This piece extends the left side of a small tracked robot's hull and carries its left arm, in dry rooms; ten are needed a year. Measured from centre line (x), nose (y, rearward) and floor (z), the hull's wall at x = 72 has slots at y = 40, 111 and 294, 11.6 wide (the last 12.4), z 100 to 108.3, with M3 screws from below at x = 66; two 10 mm rods along x, at y = 131 and 171, z = 103, must be gripped before the track frame at x = 190, and forward of y = 111 the track's caps begin at x = 175.5. The arm's yaw servo, 45.2 x 24.7 x 31, lies with its upright axis at x = 127, y = 16, its middle at z = 89 and two M2 screws in each face at y = 45, x = 127 ± 10.25; the arm weighs 9 N loaded and tips with 1.6 N m, or 5 N m when its shoulder stalls.

The arm stands 115 mm ahead of the front rod, so the piece is really a bracket with a deck behind it. Ten a year don't pay for a mould, and sintered PA12 makes box, shelf and servo holder in one.

The shelf is 10 mm thick. Pockets from below lighten it but leave 31 mm of full depth, where a stalled shoulder and the arm's weight give (5 + 9 × 0.12) N m / 517 mm³ = 12 MPa. Four 3 mm ribs lead the moment on to the front rod's sleeve. The servo slides in from the front under the shelf, and is screwed through both faces so that it can't rock.

Each rod runs in a 15 mm sleeve that ends in a slit collar, between x = 179 and 189.5. The bore there is 10.1 mm and the slit 3 mm, so an M3 screw closes it on the rod with slit to spare. Three tongues, 8 mm thick, enter the hull's slots and hold inserts for the screws. The deck box has 2.5 mm walls.

The part in CadQuery (millimetres):

```python
"""Left wing."""

import math
import cadquery as cq

FIT = 0.3
SNUG = 0.1
WALL, SKIN = 3, 2.5
LEAD = 0.4  # lead-in chamfer
M2_CLEAR = 2.3
M3_CLEAR = 3.3
M2_HEAD = 4.5
INSERT_D = 4
SHORT_HOLE = 5.5
BOSS_H = 10
TIE_HOLE = 4
DRAIN_D = 4
LOCK_NUTS = {3: (5.5, 2.4, 4), 8: (13, 6.8, 9.2)}  # across flats, height of the hexagon, and over the nylon ring
SERVO_TAIL = 35
SERVO_HALF_W = 12.35
SERVO_HALF_H = 15.5
SERVO_SCREW_FAR = 29
SERVO_SCREW_Y = 10.25
SERVO_SOCKET_Y = 5.1
SERVO_SOCKET = (4.9, 9.8)
PLUG_HALF = SERVO_SOCKET_Y + SERVO_SOCKET[1] / 2 + FIT  # the way that both plugs need
CASE_GRIP = 2
POCKET_HALF = SERVO_HALF_W + FIT
HULL_BOTTOM, HULL_TOP = 95, 142
NOSE_HALF = 72
WING_X, WING_FRONT, WING_REAR = 174, 103, 302
TONGUES_Y = (40, 111, 294)
TONGUE_HALF = 5.5
TONGUE_TIP = 61
TONGUE_Z = (100, 108)
TONGUE_SCREW_X = 66
WING_DRAINS = [(90, 285), (160, 190)]
RECESS_DEPTH, RECESS_SLOT, RECESS_BAY = 7.5, ((60, 98), (194, 212)), ((98, 138), (186, 220))
DECK_HOLES = [(115, 276, 5.5), (107, 243, 3.8), (127, 243, 3.8), (108, 216, 3.8)]  # x, y, d
DECK_VENTS, DECK_VENT_W, DECK_VENT_X, DECK_VENT_PITCH, DECK_VENT_Y = 4, 1.6, 108, 5.5, (200, 208)
MOTOR_WINDOW = [(148, 139), (170, 139), (170, 129), (157, 129)]  # x, z; the motor's JST XH plug, 12.3 x 5.7, passes it
SHELF_Z = (100, 110)
SHELF = [(72, 0), (109, 31), (109, 34), (145, 34), (174, 59), (174, 103), (72, 103)]
SHELF_RELIEFS_X, SHELF_RELIEF_Y = [(82, 114), (140, 169)], (73, 99)
SHELF_RIBS_X = (90, 115, 140, 160)
HOLDER_HALF, HOLDER_Y, HOLDER_WAY, HOLDER_STRAP, HOLDER_PORT = 18, (34, 66), 13, (44, 1.5), (46, 76)
LOOM_TIE = (60, 82)  # y, z through the holder
WING_FRONT_HOLE = (150, 121)
ARM_LEAD_Y, ARM_LEAD_Z = (76, 96), (98, 107)  # from the nose into the underside of each shelf: a USB-A plug, 16 x 8, passes it
CROSS_Y = (131, 171)
CROSS_Z = 103
CROSS_D = 10
CROSS_BOSS = 15
COLLAR_X, COLLAR_HALF, COLLAR_SLIT, COLLAR_FOOT, COLLAR_SCREW_Z = (179, 189.5), 7, 3, 88, 93  # the slit end of each sleeve
COLLAR_NUT_DEPTH, COLLAR_RELIEF = 3, 1.5
YAW_X, YAW_Y, YAW_Z = 127, 16, 89
BLOCK_Z = (65, 115)
X, Y, Z = cq.Vector(1, 0, 0), cq.Vector(0, 1, 0), cq.Vector(0, 0, 1)


def both(half, middle=0):
    return (middle - half, middle + half)


def block(x, y, z):
    size = [abs(b - a) for a, b in (x, y, z)]
    return cq.Workplane("XY", origin=(min(x), min(y), min(z))).box(*size, centered=False)


def post(spot, way, d, length, lead=0):
    """A round post that runs along way from the spot, with a wider foot if it cuts a hole with a lead-in."""
    body = cq.Workplane(obj=cq.Solid.makeCylinder(d / 2, length, cq.Vector(*spot), way))
    if lead:
        cone = cq.Solid.makeCone(d / 2 + lead, d / 2, lead, cq.Vector(*spot), way)
        body = body.union(cq.Workplane(obj=cone))
    return body


def make_left_wing():
    floor = HULL_TOP - RECESS_DEPTH
    wing = block((NOSE_HALF, WING_X), (WING_FRONT, WING_REAR), (HULL_BOTTOM, HULL_TOP)).cut(
        block((NOSE_HALF, WING_X - SKIN), (WING_FRONT + SKIN, WING_REAR - SKIN), (HULL_BOTTOM + SKIN, HULL_TOP - SKIN))
    )

    # Stepped recess with its vents, and the accessory holes
    for x, y in (RECESS_SLOT, RECESS_BAY):
        wing = wing.union(block((max(x[0] - SKIN, NOSE_HALF), x[1] + SKIN), (y[0] - SKIN, y[1] + SKIN), (floor - SKIN, HULL_TOP)))
    for x, y in (RECESS_SLOT, RECESS_BAY):
        wing = wing.cut(block(x, y, (floor, HULL_TOP)))
    for k in range(DECK_VENTS):
        wing = wing.cut(block(both(DECK_VENT_W / 2, DECK_VENT_X + k * DECK_VENT_PITCH), DECK_VENT_Y, (floor - SKIN, floor)))
    for x, y, d in DECK_HOLES:
        wing = wing.cut(post((x, y, HULL_TOP), -Z, d, RECESS_DEPTH + SKIN))
    wing = wing.cut(cq.Workplane("XZ", origin=(0, WING_FRONT + SKIN, 0)).polyline(MOTOR_WINDOW).close().extrude(SKIN))
    wing = wing.cut(post((WING_FRONT_HOLE[0], WING_FRONT, WING_FRONT_HOLE[1]), Y, TIE_HOLE, SKIN))
    for x, y in WING_DRAINS:
        wing = wing.cut(post((x, y, HULL_BOTTOM), Z, DRAIN_D, SKIN))

    # Sleeves for the cross rods. Each ends in a slit collar that clamps its rod, with a pocket for the screw's nut
    for y in CROSS_Y:
        wing = wing.union(post((NOSE_HALF, y, CROSS_Z), X, CROSS_BOSS, COLLAR_X[1] - NOSE_HALF))
    nut_corners = (LOCK_NUTS[3][0] + FIT) / math.cos(math.pi / 6)
    for y, way in zip(CROSS_Y, (-1, 1)):
        x = sum(COLLAR_X) / 2
        screw = cq.Workplane("XZ", origin=(x, y, COLLAR_SCREW_Z)).circle(M3_CLEAR / 2).extrude(COLLAR_HALF, both=True)
        nut = (
            cq.Workplane("XZ", origin=(x, y - way * COLLAR_HALF, COLLAR_SCREW_Z))
            .polygon(6, nut_corners)
            .extrude(-way * COLLAR_NUT_DEPTH)
        )
        wing = (
            wing.union(block(COLLAR_X, both(COLLAR_HALF, y), (COLLAR_FOOT, CROSS_Z)))
            .cut(block(COLLAR_X, both(COLLAR_SLIT / 2, y), (COLLAR_FOOT, CROSS_Z)))
            .cut(block((COLLAR_X[0] - COLLAR_RELIEF, COLLAR_X[0]), both(CROSS_BOSS, y), (COLLAR_FOOT, CROSS_Z)))
            .cut(screw)
            .cut(nut)
        )
    for x in SHELF_RIBS_X:  # ribs that carry the arm's moment from the shelf to the front sleeve
        wing = wing.union(block(both(WALL / 2, x), (WING_FRONT, CROSS_Y[0]), (HULL_BOTTOM, SHELF_Z[1])))
    for y in CROSS_Y:
        wing = wing.cut(post((NOSE_HALF, y, CROSS_Z), X, CROSS_D + FIT, COLLAR_X[0] - NOSE_HALF, LEAD))
        wing = wing.cut(post((COLLAR_X[1], y, CROSS_Z), -X, CROSS_D + SNUG, COLLAR_X[1] - COLLAR_X[0], LEAD))  # snug, so the collar grips with its slit open

    # Arm shelf, relieved from below, and the holder of the yaw servo
    wing = wing.union(cq.Workplane("XY", origin=(0, 0, SHELF_Z[0])).polyline(SHELF).close().extrude(SHELF_Z[1] - SHELF_Z[0]))
    for x in SHELF_RELIEFS_X:
        wing = wing.cut(block(x, SHELF_RELIEF_Y, (SHELF_Z[0], SHELF_Z[1] - WALL)).edges("|Z").fillet(4))
    wing = wing.cut(block((NOSE_HALF, SHELF_RELIEFS_X[0][1]), ARM_LEAD_Y, ARM_LEAD_Z))
    wing = wing.union(block(both(HOLDER_HALF, YAW_X), HOLDER_Y, (BLOCK_Z[0], SHELF_Z[0])))
    under, over = both(SERVO_HALF_H, YAW_Z)
    top = over + SNUG
    wing = wing.cut(block(both(POCKET_HALF, YAW_X), (HOLDER_Y[0], YAW_Y + SERVO_TAIL + FIT), (under, top)))
    wing = wing.cut(  # lead-in of the servo's pocket
        cq.Workplane("ZX", origin=(YAW_X, HOLDER_Y[0], (under + top) / 2))
        .rect(top - under + 2 * LEAD, 2 * POCKET_HALF + 2 * LEAD)
        .extrude(LEAD, taper=45)
    )
    wing = wing.cut(block(both(PLUG_HALF, YAW_X), (HOLDER_Y[0], HOLDER_Y[0] + WALL), (BLOCK_Z[0], under)))  # room for the plugs
    wing = wing.cut(block(both(HOLDER_WAY / 2, YAW_X), HOLDER_Y, (BLOCK_Z[0], under)))  # cable way
    wing = wing.union(block(both(HOLDER_HALF, YAW_X), (HOLDER_STRAP[0], HOLDER_Y[1]), (BLOCK_Z[0], BLOCK_Z[0] + HOLDER_STRAP[1])))  # its floor keeps the yaw servo's lead in
    wing = wing.cut(post((YAW_X + HOLDER_HALF, *HOLDER_PORT), -X, M3_CLEAR, HOLDER_HALF - POCKET_HALF))
    wing = wing.cut(post((YAW_X + HOLDER_HALF, *LOOM_TIE), -X, TIE_HOLE, 2 * HOLDER_HALF))  # the arm's loom is tied to the holder's flank
    for z, way in ((under - CASE_GRIP, Z), (over + CASE_GRIP, -Z)):  # two screws in each face of the servo
        for x in both(SERVO_SCREW_Y, YAW_X):
            seat = (x, YAW_Y + SERVO_SCREW_FAR, z)
            wing = wing.cut(post(seat, way, M2_CLEAR, CASE_GRIP)).cut(post(seat, -way, M2_HEAD, 10))

    # Tongues that pilot the wing in the hull, with their roots and inserts
    for y, wall in zip(TONGUES_Y[1:], (WING_FRONT, WING_REAR)):
        wing = wing.union(
            block((NOSE_HALF, NOSE_HALF + BOSS_H), (wall, y + math.copysign(TONGUE_HALF, y - wall)), (HULL_BOTTOM, TONGUE_Z[1]))
        )
    for y in TONGUES_Y:
        wing = wing.union(block((TONGUE_TIP, NOSE_HALF), both(TONGUE_HALF, y), TONGUE_Z))
    wing = wing.faces("<X").edges().chamfer(2 * LEAD)
    for y in TONGUES_Y:
        wing = wing.cut(post((TONGUE_SCREW_X, y, TONGUE_Z[0]), Z, INSERT_D, SHORT_HOLE, LEAD))
    return wing


result = make_left_wing()
```
